Our test chamber has a cold stainless liner inside a painted steel shell. At the front, where the door closes, the gap between the two must be bridged without letting the heat through.

Everything is centred on the opening. The liner is 800 × 1,010 mm inside, with 1.9 mm walls that end against the back of your piece. The shell is 1,000.7 × 1,204.7 mm inside. A steel rim, 35 mm wide at the sides and 32 mm above and below, runs round inside the shell, 6 mm behind its front edge. It has twelve M4 threads: at x ±482 with z 0 and ±380, and at z ±587 with x 0 and ±320.

The front must end flush with the shell, because the door's soft seal lands on it, in a band from 18 to 40 mm outside the opening.

The liner goes from -50 to +70 °C while the shell stays near 20 °C, and water condenses. Six a year.

The piece is a heat barrier first and a sealing face second. Phenolic laminate conducts about 0.3 W/mK, stands the temperatures and gives a smooth face. It is routed from 6 mm sheet as a single ring, so the seal crosses no joint.

Heat has to travel 63 mm through the sheet, from liner to steel rim. Over a perimeter of 3.9 m and 70 K that is 0.3 × 3.9 × 0.006 × 70 / 0.063 = 8 W. Stainless of the same thickness would pass about fifty times as much.

The opening matches the liner, 800 × 1,010 mm with 4 mm corners. The outside is 0.5 mm smaller than the shell all round, which lets the ring drop in. Twelve 4.5 mm holes take the screws. They lie more than 70 mm outside the opening, well clear of the seal's band.

CAD program (CadQuery, mm):

```python
"""Chamber breaker. The door's seal lies on it. The liner is bonded to its back with silicone, which lets it shrink.

The opening's centre lies at x = 0, z = 205, and the front face at y = -385; y runs into the chamber, and z is up."""

import cadquery as cq

CHAMBER_X, CHAMBER_Z, CHAMBER_H = 503, 205, 605
CHAMBER_Y0 = -385
SHELL_T = 2.66
SHELL_BEND = 4
LINER_X = 400
LINER_Z0 = -300
LINER_Z1 = 710
BREAKER_T = 6
BREAKER_SCREW = 82
CLEARANCE = {3: 3.4, 4: 4.5, 5: 5.5, 6: 6.6, 8: 9.0, 10: 11.0, 12: 13.5, 16: 17.5}
BOTH = (1, -1)


def row(pitch, count):
    return [pitch * (k - (count - 1) / 2) for k in range(count)]


LINER_BEND = 4
BREAKER_SCREWS = ([(s * (LINER_X + BREAKER_SCREW), CHAMBER_Z + z) for s in BOTH for z in row(380, 3)]
                  + [(x, z) for x in row(320, 3) for z in (LINER_Z0 - BREAKER_SCREW, LINER_Z1 + BREAKER_SCREW)])

inset = SHELL_T + 0.5

opening = (
    cq.Workplane("XZ", origin=(0, CHAMBER_Y0, (LINER_Z0 + LINER_Z1) / 2))
    .rect(2 * LINER_X, LINER_Z1 - LINER_Z0)
    .extrude(-BREAKER_T)
    .edges("|Y")
    .fillet(LINER_BEND)
)

screws = (
    cq.Workplane("XZ", origin=(0, CHAMBER_Y0, 0))
    .pushPoints(BREAKER_SCREWS)
    .circle(CLEARANCE[4] / 2)
    .extrude(-BREAKER_T)
)

breaker = (
    cq.Workplane("XZ", origin=(0, CHAMBER_Y0, CHAMBER_Z))
    .rect(2 * (CHAMBER_X - inset), 2 * (CHAMBER_H - inset))
    .extrude(-BREAKER_T)
    .edges("|Y")
    .fillet(SHELL_BEND)
    .cut(opening)
    .cut(screws)
)

result = breaker
```
